- Horseshoe-shaped top cover of a robotic mower, open to the front. Its closed rear end is the carrying handle.
- Load: 310 N upward at x 104, z 255, on the centre line.
- Positions are x/±y/z in mm from the ground under the rear axle, x rearward.
- The housing offers screw seats at 20/120/231, 13.5/91/225, -150/106/215 and -280/108/194, and a plain rest at -45/93/227.
- Two fenders over the wheels hang on this part. Their screw bosses end at 20/120/234 and -52/133/213.
- Between the arms stands a control housing, 77 to each side at x -10 and 93 at x -420. A stop button ends at x 50, and fingers must fit behind it.
- It stands in full sun all season and is the most visible cover. One per mower, 20,000 a year.

Sun and looks point to ASA, moulded with a 2.8 mm wall as a channel that is open below. The grip's inner edge lies at x 88, about 37 mm behind the button.

Each arm carries 155 N. The screws at x 13.5 and 20 hold it down while it bears on the rest at x -45, so they share 155 × 149 / 62 = 373 N. Two ribs of 2.4 mm run under grip and arms from one rest to the other and are deepest at the screws, where the arms bend most. Short cross ribs tie the channel's lips together there. The grip's middle bends as hard, by 155 × 91 = 14,100 N mm, on ribs only 12 to 15 mm deep, so the stress peaks there. I estimate 37 MPa in the ASA, which bears 42 at 23 °C but only about 33 at the 50 °C that it reaches in the sun. So a hot grip misses its load by about a tenth. Before the cover is made, its material must change to an ASA+PC blend, which still bears about 45 at 50 °C, and this needs a load test on a hot cover. The model below doesn't include this change of material yet.

Ribbed ears, 3 mm thick, lie between the housing's outer posts and the fenders, so one screw clamps all three. Separate feet take the fenders' front screws. The mould needs no slides.

The model, in build123d:

```python
"""Loop cover."""

import functools
import math
from build123d import *

WALL = 3.0  # ears and feet
COVER = 2.8  # the cover's own wall
DRAFT = 1.0
RIB_DRAFT = 0.6
SHUT_DRAFT = 3.5  # edges along which the mould's halves shut on each other
RIB_ROUND = 1.0
PILOT, CLEAR, BOSS = 3.2, 4.5, 7.6  # for 4 mm thread-forming screws
HANDLE_POST = (20, 120, 231)  # towers: x, y and the height of the top
HANDLE_TOWER = (13.5, 91, 225)  # its screw comes out of the housing's dry inside, so it has an O-ring
LOOP_TOWERS = [(-150, 106, 215), (-280, 108, 194)]
LOOP_REST = (-45, 93.2, 227)  # it has no screw: the loop bears on it when the handle is lifted
LOOP = [
    (-376, 105, 90, 173, 6, 171, 9, 169, 12, 167.5, 15, 165.5, 18, 163, 7),
    (-371, 102.7, 90, 177.7, 9, 174, 13.5, 171, 17.5, 168.5, 21.5, 165.3, 25.5, 161.5, 7),
    (-366, 101, 90, 182, 12, 177, 18, 173, 23, 169.5, 28, 165, 33, 160, 7),
    (-350, 99.5, 90, 191, 18, 185, 27, 178, 35, 173, 43, 165, 48, 157, 7),
    (-325, 97, 90, 203, 22, 196, 35, 186, 48, 179, 59, 166, 65, 154, 7),
    (-290, 93, 90, 214, 25, 207, 41, 193, 57, 184, 71, 167, 77, 153, 8),
    (-235, 89, 90, 225, 27, 218, 42, 198, 59, 186, 74, 168, 81, 153, 8),
    (-180, 86, 90, 234, 27, 227, 39, 201, 57, 185, 73, 168, 80, 154, 8),
    (-130, 84, 90, 241, 26, 234, 38, 203, 56, 184, 71, 168, 77, 155, 8),
    (-90, 82.5, 90, 246, 25, 239, 41, 216, 54, 194, 64, 178, 69, 166, 9),
    (-45, 81, 90, 251, 24, 244, 41, 231, 46, 217, 49, 208, 51, 200, 10),
    (0, 79.5, 90, 254.5, 23, 248, 26.5, 243, 28, 238, 29, 234, 29.5, 230, 12),
    (28, 78, 88, 256.5, 22, 250, 24.5, 246, 25.2, 241, 25.6, 237, 26, 233, 12),
    (54, 75, 72, 258, 23, 251, 25.5, 247, 26.2, 243, 26.6, 239, 27, 235, 12),
    (74, 62, 45, 259, 27, 252, 29.5, 248.5, 30.2, 245, 30.6, 241.5, 31, 238, 12),
    (85, 35, 17, 260, 30, 253, 32.5, 249.5, 33.2, 246.5, 33.6, 243.5, 34, 240.5, 12),
    (88, 0, 0, 260, 31, 253, 33.5, 250, 34.2, 247, 34.6, 244, 35, 241, 12),
]
LOOP_LIP = 4
HANDLE_RIBS, HANDLE_RIB = (8.2, 16.2), 2.4  # under the grip and its arms: reach from the inner edge, and thickness
LOOP_EASES = [0, 4, 2.5, 22, 2, 4, 3, 0]
FENDER_Y, FENDER_SKEW = 155, 0.42
FENDER_ARCH = [(-119, 148), (-113, 168), (-102, 189), (-86, 205), (-58, 222), (-33, 233), (-9, 240), (14, 245), (48, 248.5), (85, 250)]
FENDER_FOOT, FOOT_HALF = (-52, 133, 210), 6.2


def oblong(x0, x1, y0, y1, r=0):
    return [(x0, y0, r), (x1, y0, r), (x1, y1, r), (x0, y1, r)]


def polar(r, angle, x=0, y=0):
    return x + r * math.cos(math.radians(angle)), y + r * math.sin(math.radians(angle))


def lean(height, draft=DRAFT):
    return abs(height) * math.tan(math.radians(draft))


def shifted(corners, inset):
    """An outline of corners (x, y, radius) moved inward."""
    points = [Vector(c[0], c[1]) for c in corners]
    turn = math.copysign(1, sum(a.cross(b).Z for a, b in zip(points, points[1:] + points[:1])))
    out = []
    for before, here, after, corner in zip(points[-1:] + points[:-1], points, points[1:] + points[:1], corners):
        a, b = (here - before).normalized(), (after - here).normalized()
        spot = here + Vector(0, 0, turn).cross(a + b) * (inset / (1 + a.dot(b)))
        r = corner[2] if len(corner) > 2 else 0
        out.append((spot.X, spot.Y, r and max(r - inset * turn * math.copysign(1, a.cross(b).Z), 0.4)))
    return out


def closed(bends):
    """A wire through corners, each (start, curve, end), with 0 for the curve of a sharp one."""
    edges = []
    for (_, curve, end), (start, _, _) in zip(bends, bends[1:] + bends[:1]):
        edges += [curve] * bool(curve) + [Edge.make_line(end, start)]
    return Wire(edges)


def ring(corners, z=0, inset=0):
    """The outline as a wire with round corners, at one height or with a height for each corner."""
    corners = shifted(corners, inset)
    heights = z if isinstance(z, list) else [z] * len(corners)
    points, bends = [Vector(x, y, h) for (x, y, _), h in zip(corners, heights)], []
    for before, here, after, (_, _, r) in zip(points[-1:] + points[:-1], points, points[1:] + points[:1], corners):
        a, b = (before - here).normalized(), (after - here).normalized()
        half = math.acos(a.dot(b)) / 2
        start, end = here + a * (r / math.tan(half)), here + b * (r / math.tan(half))
        bends.append((start, r and Edge.make_three_point_arc(start, here + (a + b).normalized() * (r / math.sin(half) - r), end), end))
    return closed(bends)


def eased(points, eases):
    """A polygon whose corners are blended over the given lengths."""
    bends = []
    for before, here, after, ease in zip(points[-1:] + points[:-1], points, points[1:] + points[:1], eases):
        start, end = (here + (p - here) * (1 / (1 / 0.46 + (p - here).length / ease) if ease else 0) for p in (before, after))
        bends.append((start, ease and Edge.make_bezier(start, here, end), end))
    return closed(bends)


def stack(*rings, on=Plane.XY):
    """A solid with straight flanks from ring to ring."""
    return Solid.make_loft([on * r for r in rings], ruled=True)


def tapered(corners, z0, z1, inset=0, draft=DRAFT, on=Plane.XY):
    """A prism that has the outline at z0 and narrows toward z1; a negative draft widens it."""
    return stack(ring(corners, z0, inset), ring(corners, z1, inset + lean(z1 - z0, draft)), on=on)


def peg(x, y, z0, z1, d, draft=0, on=Plane.XY):
    """A round post of diameter d at z0 that narrows toward z1; a negative draft widens it."""
    base = Plane(on.from_local_coords((x, y, z0)), x_dir=on.x_dir, z_dir=on.z_dir * math.copysign(1, z1 - z0))
    if not draft:
        return Solid.make_cylinder(d / 2, abs(z1 - z0), base)
    return Solid.make_cone(d / 2, d / 2 - lean(z1 - z0, draft), abs(z1 - z0), base)


def web(a, b, z0, tops, thick, draft=RIB_DRAFT):
    """A rib from a to b that stands on z0, or hangs from it, as far as the two heights of its ends."""
    a, b = Vector(*a), Vector(*b)
    way = (b - a).normalized()
    side = Vector(-way.Y, way.X)
    ends = []
    for spot, top, inward in ((a, tops[0], way), (b, tops[1], -way)):
        thin, tip = thick / 2 - lean(top - z0, draft), spot + inward * lean(top - z0, draft) + Vector(0, 0, top)
        root = spot + Vector(0, 0, z0)
        ends.append(Wire.make_polygon([root - side * thick / 2, root + side * thick / 2, tip + side * thin, tip - side * thin]))
    return Solid.make_loft(ends, ruled=True)


def mirrored(shapes):
    """Each shape and its mirror image on the other side."""
    return [s for shape in shapes for s in (shape, shape.mirror(Plane.XZ))]


def roof(body, x, y):
    """The plane that touches a body's top at x, y."""
    point, normal = max(body.find_intersection_points(Axis((x, y, 0), (0, 0, 1))), key=lambda hit: hit[0].Z)
    return Plane(point, z_dir=normal if normal.Z > 0 else -normal)


def faired(rows, steps):
    """More rows between the given ones, on smooth curves that never overshoot them."""
    spans = [math.dist(a[:2], b[:2]) + abs(a[2] - b[2]) * 0.8 for a, b in zip(rows, rows[1:])]
    rates = [[(v - u) / h for u, v in zip(a, b)] for a, b, h in zip(rows, rows[1:], spans)]
    slopes = [rates[0], *([2 * p * q / (p + q) if p * q > 0 else 0 for p, q in zip(a, b)] for a, b in zip(rates, rates[1:])), rates[-1]]
    out = []
    for k, h in enumerate(spans):
        count = max(round(h / steps), 2)
        for t in (i / count for i in range(count)):
            out.append([(1 + 2 * t) * (1 - t) ** 2 * a + t * (1 - t) ** 2 * h * p + t * t * (3 - 2 * t) * b + t * t * (t - 1) * h * q
                        for a, b, p, q in zip(rows[k], rows[k + 1], slopes[k], slopes[k + 1])])
    return [*out, list(rows[-1])]


def horseshoe(half, steps, ahead):
    """Stations from the right end round to the left end; ahead is the heading on the centre line."""
    return faired([*half, *((x, -y, 2 * ahead - heading, *rest) for x, y, heading, *rest in half[-2::-1])], steps)


def swept(stations, profile, eases, ruled=False):
    """A smooth solid through the profile (reach, height) of each station."""
    return Solid.make_loft([eased([Vector(*polar(u, s[2], s[0], s[1]), z) for u, z in profile(s)], eases) for s in stations], ruled)


def walled(profile, inset):
    return [(u, z) for u, z, _ in shifted(profile, inset)]


LOOP_STATIONS = horseshoe(LOOP, 30, 0)


def loop_profile(s, inset=0):
    """From the foot of the inner lip over the top to the foot of the outer lip."""
    top = [(0, s[3]), *zip(s[4:14:2], s[5:14:2])]
    lips = [(-lean(s[14], 3), s[3] - s[14]), *top, (s[12] + lean(LOOP_LIP, 4), s[13] - LOOP_LIP)]
    if not inset:
        return lips
    inner = walled([(lips[0][0] - 1, lips[0][1] - 60), *top, (lips[-1][0] + 1, lips[-1][1] - 60)], inset)[1:-1]
    inner[-1] = (inner[-1][0], max(inner[-1][1], lips[-1][1] + 1.5))
    return [(lips[0][0] + inset - 0.8 * inset / COVER, lips[0][1]), *inner, (inner[-1][0] + 0.25, lips[-1][1])]


@functools.cache
def loop_body(inset):
    def profile(s):
        line = loop_profile(s, inset)
        return [*line, (line[-1][0], 120), (line[0][0], 120)]

    return swept(LOOP_STATIONS, profile, [*LOOP_EASES, 0, 0])


def arch(drop=0):
    """All that lies under the right fender's top."""
    line = [Vector(x, 0, z) for x, z in FENDER_ARCH]
    ways = [(b - a).normalized() for a, b in zip([line[0], *line[:-1]], [*line[1:], line[-1]])]
    line = [p + Vector(w.Z, 0, -w.X) * drop + Vector(20 * FENDER_SKEW, FENDER_Y + 20, 0) for p, w in zip(line, ways)]
    feet = [Vector(line[-1].X, line[0].Y, 120 - drop), Vector(line[0].X - 2, line[0].Y, 120 - drop)]
    side = Wire([Edge.make_spline(line), *(Edge.make_line(a, b) for a, b in zip([line[-1], *feet], [*feet, line[0]]))])
    return Solid.extrude(Face(side), Vector(-FENDER_SKEW, -1, 0) * 80)


def wheel_arch():
    """What the loop gives up to the right fender."""
    return arch(-0.3) & tapered([(-170, 100, 0), (-40, 108, 0), (-4, 104, 0), (8, 112, 0), (8, 167, 0), (-170, 167, 0)], 110, 260, -5.7, SHUT_DRAFT)


def bosses_under(body, spots, floor, d=BOSS, pilot=PILOT):
    """Screw bosses that hang from the middle of a cover's wall down to each spot, and their pilot holes."""
    posts, holes = [], []
    for x, y, z in spots:
        top = roof(body, x, y)
        posts.append(peg(x, y, z, top.origin.Z + 9, d, -RIB_DRAFT).split(top, Keep.BOTTOM))
        holes.append(peg(x, y, z, top.origin.Z - floor, pilot + 0.1, RIB_DRAFT))
    return posts, holes


def leg_top():
    """The plane in which the leg of the right fender's foot ends, just under the loop's outer face."""
    return roof(loop_body(COVER / 2), FENDER_FOOT[0], 118).offset(1)


def lip_notch():
    """The lip gives way to the right handle post."""
    x, y, z = HANDLE_POST
    return tapered(oblong(x - 15, x + 15, 98, y + 10), z, 130, draft=-SHUT_DRAFT)


def gate_flat():
    """A flat for the gate at the back of the handle"""
    x, *_, reach, height, _ = LOOP[-1]
    return tapered(oblong(x + reach - 1, x + reach + 0.5, -7, 7), height - LOOP_LIP, height - 1)


def handle_rib(reach):
    """It runs from one rest round to the other and is deepest at the screws"""
    x, _, z = HANDLE_TOWER
    def profile(s):
        (u0, z0), (u1, z1) = loop_profile(s, COVER)[1:3]
        ceiling = lambda out, up: (reach + out, z0 + (z1 - z0) * (reach + out - u0) / (u1 - u0) + up)
        root, hidden = ceiling(0, COVER / 2)[1], loop_profile(s)[0][1] - 0.6 * reach
        edge = hidden + (z + 1 - hidden) * max(1 - abs(s[0] - x) / 70, 0)
        half, tip = HANDLE_RIB / 2, HANDLE_RIB / 2 - lean(root - edge, RIB_DRAFT)
        return [ceiling(-half, -0.3), ceiling(-half - 2, 0.9), ceiling(half + 2, 0.9), ceiling(half, -0.3), (reach + tip, edge), (reach - tip, edge)]

    return swept([s for s in LOOP_STATIONS if s[0] >= LOOP_REST[0]], profile, [RIB_ROUND, 0, 0, RIB_ROUND, 0, 0], ruled=True)


def cross_ribs():
    """They tie the lips of the right arm together at its screw and behind it"""
    x, y, z = HANDLE_TOWER
    return [web((x + dx, 80.5 - 0.07 * dx), (x + dx, 105.6 - 0.16 * dx), 256, (z + 18, z + 6), 2) & loop_body(COVER / 2) for dx in (0, 13.5)]


def loop_fittings():
    """Bosses, the handle's ears and the fenders' feet; then the pilot holes, and the holes that go through."""
    inside = loop_body(COVER / 2)
    bosses, pilots = map(mirrored, bosses_under(inside, [HANDLE_TOWER, LOOP_REST, *LOOP_TOWERS], 1.4))
    x, y, z = HANDLE_POST
    ear = tapered([(x - 13, 107.2, 0), (x, 105, 0), (x + 13, 102.4, 0), (x + 7, y + 7, 6.5), (x - 7, y + 7, 6.5)], z, z + WALL)
    ear += [web((x + dx, root), (x + 0.7 * dx, y - 3), z + 1, (z + 7.5, z + 3.5), 2.2) for dx, root in ((-7, 105), (7, 102.4))]
    fx, fy, fz = FENDER_FOOT
    foot = tapered([(fx - FOOT_HALF, 117.5, 0), (fx + FOOT_HALF, 117.5, 0), (fx + 5.6, fy + 6, 5), (fx - 5.6, fy + 6, 5)], fz, fz + WALL)
    wide = FOOT_HALF + lean(240 - fz, SHUT_DRAFT)
    leg = stack(ring(oblong(fx - FOOT_HALF, fx + FOOT_HALF, 117.5, 120.5), fz), ring(oblong(fx - wide, fx + wide, 116.4, 120), 240)).split(leg_top(), Keep.BOTTOM)
    return [*bosses, *map(handle_rib, HANDLE_RIBS), *mirrored([ear, foot + leg, *cross_ribs()]), gate_flat()], pilots, mirrored([peg(x, y, z - 1, z + 5, CLEAR), peg(fx, fy, fz - 1, fz + 5, CLEAR)])


fittings, pilots, holes = loop_fittings()
with BuildPart() as loop:
    add(swept(LOOP_STATIONS, lambda s: loop_profile(s) + loop_profile(s, COVER)[::-1], LOOP_EASES + LOOP_EASES[::-1]))
    add(mirrored([wheel_arch(), lip_notch()]), mode=Mode.SUBTRACT)
    add(fittings)
    add([*pilots, *holes], mode=Mode.SUBTRACT)

result = loop.part
```
